- Clamps two optical units up into a cast body and closes the opening they came in by.
- Datum: the axis of its one screw; x rearward; z up from the retainer's lowest permitted face.
- Optical units: axes y ±3.125, z 4.07. Necks are 2.9 in diameter, with 4.0 flanges at x −3.5 to −2.8 and −1.85 to −1.15.
- Body: half saddles hold the necks from above; its flat face between them is at z 4.12. The pocket is 11.1 wide, from x −2.9 to 1.5, where it opens to the rear.
- In front, two connector ports lack their floor from x −6.6 to −2.8, over a width of 10.94; floor level is z 1.725.
- A latch arm, 3.8 wide, moves up and down in the middle as far back as x −3.4.
- Screw: 1.6 thread, 5 long, head 3.0 x 1.3, driven from below.
- A thin sheet sleeve then slides on underneath, from the rear.
- Connector springs push each unit rearward with about 6 N. 200,000 a year.

The screw must squeeze the necks, not the castings. The block's top is therefore at z 4.02, 0.1 short of the body's face, while its two 3.0 saddles touch the necks from below.

Die-cast zinc, nickel plated, gives the saddles and also keeps the metal screen closed behind the ports. A wall stands in the groove between each unit's flanges, as a back-up stop for the connector's push. Its front leans back with the 1° draft, so where it faces the front flange it is 0.75 to 0.78 thick and 0.07 to 0.10 behind it. Pockets of 4.3 clear the rear flanges. At full height the side walls outside them would thin to 0.18 at the top, too little for the zinc to fill reliably. These crests are therefore cut down to z 3.1 from x −1.95 to −0.95, where the wall is 0.45 thick.

Two tongues reach forward to x −6.5 and supply the missing port floors at z 1.725. The 4.0 space between them lets the latch arm move.

The screw's head sits in a slot 3.2 wide, open to the rear, which leaves 1.85 of metal under it. The slot is 2.17 deep, so the 1.3 head stays clear of the sleeve. A 0.3 chamfer on the lower rear edge lets the sleeve ride up as it slides on.

The model, in CadQuery:

```python
"""Optics retainer. About its screw, which clamps both optics through it; it closes the ports' floor and the screen behind them."""

import cadquery as cq

PORT, PORT_PITCH, AXIS_Z = 4.69, 6.25, 4.2
PORT_YS = (PORT_PITCH / 2, -PORT_PITCH / 2)  # transmit, receive
PORT_FLOOR, PORT_SIDE = AXIS_Z - PORT / 2, (PORT_PITCH + PORT) / 2
SHEET = 0.1
DRAFT = 1
PLAY = 0.03
FIT = 0.1
INSET = SHEET + PLAY
NECK_END = 10.0
SADDLE_X, SADDLE_T, SADDLE_D, HATCH_X, CLAMP_X = 5.7, 0.85, 3.0, 1.9, 8.5  # for the optics
CHANNEL_W = 4.0
FLANGE_D = 4.0
FLANGE_T = 0.7
HOLDER_X = 10.4
RETAINER_RAMP = 0.3
CLAMP_Z = 2.3
HEAD_D = 3.0
SCREW_HOLE = 1.8
CREST_Z = 3.1  # top of the side walls outside the rear flanges


def saddles(z):
    """Troughs for the necks of both optics, with room for their rear flanges."""
    room = cq.Workplane("XY")
    for x, length, d in ((SADDLE_X - FLANGE_T, HOLDER_X - SADDLE_X + FLANGE_T, SADDLE_D), (SADDLE_X + SADDLE_T, FLANGE_T + 3 * FIT, FLANGE_D + 3 * FIT)):
        room = room.union(
            cq.Workplane("YZ", origin=(x, 0, 0))
            .pushPoints([(y, z) for y in PORT_YS])
            .circle(d / 2)
            .extrude(length)
        )
    return room


front, wall, rear = HATCH_X + FIT - CLAMP_X, SADDLE_X + PLAY - CLAMP_X, NECK_END - CLAMP_X
retainer = (
    cq.Workplane("XY")
    .moveTo(wall, 0)
    .rect(rear - wall, 2 * PORT_SIDE + FIT, centered=(False, True))
    .extrude(AXIS_Z - FIT / 2 - INSET, taper=DRAFT)
    .edges("<Z")
    .edges(">X")
    .chamfer(RETAINER_RAMP)  # the sleeve rides up here
)

# floor, on each side of the latch arm
floor_w = PORT_SIDE - FIT / 2 - CHANNEL_W / 2
floor_y = (CHANNEL_W + floor_w) / 2
floor = (
    cq.Workplane("XY")
    .pushPoints([(front, floor_y), (front, -floor_y)])
    .rect(wall + FIT - front, floor_w, centered=(False, True))
    .extrude(PORT_FLOOR - INSET)
)
retainer = retainer.union(floor)
retainer = retainer.cut(saddles(AXIS_Z + FIT / 2 - INSET).translate((-CLAMP_X, 0, 0)))

# side walls outside the rear flanges, cut down to where the zinc still fills them
crests = (
    cq.Workplane("XY", origin=(0, 0, CREST_Z))
    .pushPoints([(SADDLE_X + SADDLE_T - CLAMP_X, y) for y in (PORT_PITCH, -PORT_PITCH)])
    .rect(FLANGE_T + 3 * FIT, PORT_PITCH, centered=(False, True))  # from each unit's axis outward
    .extrude(AXIS_Z)
)
retainer = retainer.cut(crests)

# room for the screw's head
head_room = (
    cq.Workplane("XY")
    .moveTo(rear, 0)
    .slot2D(2 * rear + HEAD_D + 2 * FIT, HEAD_D + 2 * FIT)
    .extrude(CLAMP_Z - INSET)
)
screw_hole = cq.Workplane("XY").circle(SCREW_HOLE / 2).extrude(AXIS_Z)
retainer = retainer.cut(head_room).cut(screw_hole)

result = retainer
```
